A spring holds up the drawbar of a small wagon. The spring's guide rod must rock as the drawbar swings, and this part is the pivot it rocks on.

- It sits across a 60 mm square tube with 2.5 mm walls, in a 20 mm hole in each side wall.
- The 10 mm rod passes through it at the middle of the tube, square to the pivot axis, and slides 43 mm.
- The rod leans up to about 12° from its starting line.
- A flat spring seat, 45 mm across, rests on it around the rod and presses with 295 to 967 N.
- When someone presses 100 N on the lowered drawbar, the seat presses with about 7.5 kN. This load reaches the seat through the spring cap's nose, 18 mm across, close round the rod.
- Nothing should stick out past the tube.
- Mud and rain; 1,000 a year.

A plain pin with one cross hole does the whole job. It is turned to 19.85 mm, so it rocks freely in the 20 mm holes, and cut to 60 mm so that its ends lie flush with the tube. The rod passes through its 10.2 mm cross hole and also keeps it from sliding out, so it needs no clips or grooves.

The cross hole is the weak section. The nose presses close round the rod, so the sum counts on no spread from the seat: 3,750 N acts on each side of the hole, about 7 mm from the middle of the pin and 22 mm inboard of the tube walls. That gives 3,750 × 22 = 83 N m. With the hole taken out the section modulus is about 213 mm³, so the stress is about 390 MPa. Drawn free-cutting bar of this size is sure to stand only 375 MPa, so the outermost fibres beside the hole may yield a little. The whole section yields only at about 375 MPa × 387 mm³ (its plastic modulus) = 145 N m, so the pin still carries the load, and the bar turns and drills quickly. Zinc plating suits the wet.

CAD program (CadQuery, mm):

```python
"""Trunnion."""

import cadquery as cq

LEAD = 0.5
TONGUE = 60
TRUNNION_D = 20
ROD_HOLE = 10.2

trunnion = (
    cq.Workplane("XY")
    .circle((TRUNNION_D - 0.15) / 2)
    .extrude(TONGUE / 2, both=True)
    .faces("|Z")
    .edges()
    .chamfer(LEAD)
)
rod_hole = cq.Workplane("YZ").circle(ROD_HOLE / 2).extrude(TRUNNION_D, both=True)

result = trunnion.cut(rod_hole)
```
